When a micro helicopter stands or lands, its rotor and mast must not drop through their bearings. A small stop on the 2 mm mast, turning with it at up to 3,600 rpm, rests on the upper bearing and takes about 1 N in a landing. It may touch only the bearing's inner ring, 3.2 mm across; a fixed column stands 3.4 mm from the mast's axis, and the tilting swashplate comes down to 6 mm above the bearing. Its place is set at assembly to take up the end play, and it must come off again for repair. The yearly need is 50,000.

A stop that is set at assembly and can be released calls for a set screw, and a thread this small wants metal. I turn the collar from aluminium bar, light and quick to cut, then drill and tap it.

The column limits the radius, so 6 mm outside leaves 0.4 mm to spare. The wall is then just under 2 mm, enough for a 2 mm long M1.6 screw to sit nearly flush and hold on more than five threads. The body is 2.9 mm high, which leaves 0.65 mm of metal above and below the thread.

A nose, 3.1 mm across and 0.3 mm high, touches the inner ring and keeps the rest off the bearing's shield. The bore is 2.05 mm, so the collar slides down the mast by hand.

The part in CadQuery (millimetres):

```python
"""Collar."""

import cadquery as cq

COLLAR_D = 6
COLLAR_HEIGHT = 3.2
NOSE_D = 3.1
NOSE_HEIGHT = 0.3
SET_SCREW_D = 1.6
COLLAR_BORE, SET_SCREW_Z = 2.05, (COLLAR_HEIGHT + NOSE_HEIGHT) / 2

collar = (
    cq.Workplane("XY")
    .circle(NOSE_D / 2)
    .extrude(NOSE_HEIGHT)
    .faces(">Z")
    .workplane()
    .circle(COLLAR_D / 2)
    .extrude(COLLAR_HEIGHT - NOSE_HEIGHT)
    .faces(">Z")
    .workplane()
    .hole(COLLAR_BORE)
)

set_screw = (
    cq.Workplane("XZ", origin=(0, 0, SET_SCREW_Z))
    .circle(SET_SCREW_D / 2)
    .extrude(COLLAR_D)
)

result = collar.cut(set_screw)
```
